Short angled tubes lead air from a trumpet's valve casings into its slides. This piece is one half of such a tube; its mirror image meets it on the plane of the bend.

1. The casing is 20 mm outside and 17 mm in the bore, with a radial port of 12.75 mm. Nothing may reach into the bore, where a piston slides.
2. The slide's axis lies at 35° to the port's axis, in a plane square to the valve, and passes 6.6 mm from the valve's axis.
3. The slide's sleeve has a 12.75 mm bore. It begins 12.0 mm along the slide from the valve's axis and offers 2.5 mm of lap.
4. The air bore is 11.7 mm throughout.
5. The finished tube must stay whole when it is joined to the casing at 650 °C.
6. 6,000 of this half a year.

To turn 35° and reach the sleeve so close to the valve, the centre line bends at a radius of 8 mm. That is under two-thirds of the tube's 12.7 mm diameter, tighter than ordinary tube bending goes. So I press half shells from 0.5 mm C260 sheet, which is soft enough to draw, and split them in the plane of the bend, where each half leaves its die freely.

The two are brazed at 850 °C. The seam then survives the 650 °C joint to the casing.

The bend starts 9 mm from the valve's axis and is followed by 2.5 mm of straight tube, which fills the sleeve's lap. At 12.7 mm outside, both ends have 0.05 mm of play on the diameter, a solder gap of 0.025 mm all round.

The casing end is trimmed to a cylinder of 8.75 mm radius about the valve's axis. It stops 0.25 mm short of the bore, clear of the hone and the piston.

The model, in OpenSCAD:

```openscad
// Short knuckle left half.

$fn = 96;

TUBE_D = 12.7;
WALL = 0.5;
BORE = TUBE_D - 2 * WALL;
LAP = 2.5;
CASING_BORE = 17;
KNUCKLE_R = 8;
SHORT_TURN = 35;
SHORT_START = 9;
KNUCKLE_BACK = 0.25;

eps = 0.01;

module upper_half() {
    intersection() {
        difference() {
            circle(d = TUBE_D);
            circle(d = BORE);
        }
        translate([-TUBE_D, 0])
            square([2 * TUBE_D, TUBE_D]);
    }
}

module straight(length) {
    rotate([90, 0, 90])
        linear_extrude(height = length)
            upper_half();
}

// Too tight for the tube bender, so two pressed halves are brazed
module tube() {
    straight(SHORT_START + eps);

    translate([SHORT_START, KNUCKLE_R, 0]) {
        rotate(-90)
            rotate_extrude(angle = SHORT_TURN)
                translate([KNUCKLE_R, 0])
                    upper_half();

        rotate(SHORT_TURN)
            translate([-eps, -KNUCKLE_R, 0])
                straight(LAP + eps);
    }
}

module casing() {
    cylinder(r = CASING_BORE / 2 + KNUCKLE_BACK, h = 2 * TUBE_D, center = true);
}

difference() {
    tube();
    casing();
}
```
